The screw cap on a pool robot's charging socket would soon be lost in the pool. It needs a leash that stays on when the cap is off.

Datum: the cap's top face, on its axis; z up.

- The cap has a central stud: a neck 4 mm across and 1.4 mm high under a head of 5.2 mm. The cap is 30 mm across its grip ribs, which reach almost to its top, and 36 mm across at its foot. The cap must turn freely under the leash.
- The deck has a slot, 4.4 x 1.6 mm, 22 mm from the axis. Its long side lies across the line to the cap. The deck's top is at z = −15 and its wall is 2 mm thick, with 15 mm free below.
- The cap must rise by 11.2 mm to leave the socket.
- Fitted by hand, without tools.
- Sun and chlorinated water; 100,000 a year.

The leash has to stretch over a stud, squeeze through a slot and bend every time the pool robot is charged. A soft TPE does all three, and moulding makes it in one piece.

A disc, 13 mm across and 1.2 mm thick, has a 4.1 mm hole that snaps over the stud's head. The hole is loose on the neck, so the cap turns without winding up the strap.

The strap is 4 mm wide and 1.2 mm thick. It runs 22 mm out and then straight down through the slot. Below the deck it ends in a barb 2.6 mm thick, which squeezes through the 1.6 mm slot and opens behind it.

The bend also supplies slack, but not enough by itself. The strap has to pass over the cap's edge, 15 mm from the axis. With the barb close under the deck, about 38 mm of strap would let the cap rise by only √((38 − 15)² − (22 − 15)²) − 15 = 7 mm, and it needs 11.2. The strap would have to stretch by about a tenth at every charge.

So the strap is 6 mm longer below the deck, which puts the barb's shoulder at z = −23.4. The strap slides up through the slot and lets the cap rise by √((44 − 15)² − (22 − 15)²) − 15 = 13 mm. The barb ends at z = −26, which takes 9 of the 15 mm free below the deck.

The part in build123d (millimetres):

```python
"""Cap tether. From the stud on the cap's axis back, and down through a slot in the deck."""

from math import radians, tan
from build123d import *

FINE_DRAFT = 0.6
TETHER_OFF = 22
CAP_HIGH = 13.4


def slope(angle):
    return tan(radians(angle))


def polygon(points, plane=Plane.XY):
    with BuildSketch(plane) as sketch:
        Polygon(*points, align=None)
    return sketch.sketch


def pin(d, tip, root, x=0, y=0, draft=FINE_DRAFT):
    """A round boss or hole along z: d across at its tip, and wider toward its root."""
    plane, long = Plane((x, y, tip), (1, 0, 0), (0, 0, root - tip)), abs(root - tip)
    return Solid.make_cone(d / 2, d / 2 + long * slope(draft), long, plane) if draft else Solid.make_cylinder(d / 2, long, plane)


back, barb = TETHER_OFF, -CAP_HIGH - 10  # 6 of slack below the deck, so that the cap can rise off its socket
with BuildPart() as tether:
    extrude(polygon([(4, 0), (back - 0.6, 0.4), (back - 0.6, barb), (back - 1.3, barb - 0.1), (back - 0.5, barb - 2.6), (back + 0.5, barb - 2.6), (back + 1.3, barb - 0.1), (back + 0.6, barb), (back + 0.6, 0.8), (back - 0.4, 1.6), (4, 1.2)], Plane.YZ), 2, both=True)
    add(pin(13, 1.2, 0, draft=0))
    add(pin(4.1, 2, -1, draft=0), mode=Mode.SUBTRACT)

result = tether.part
```
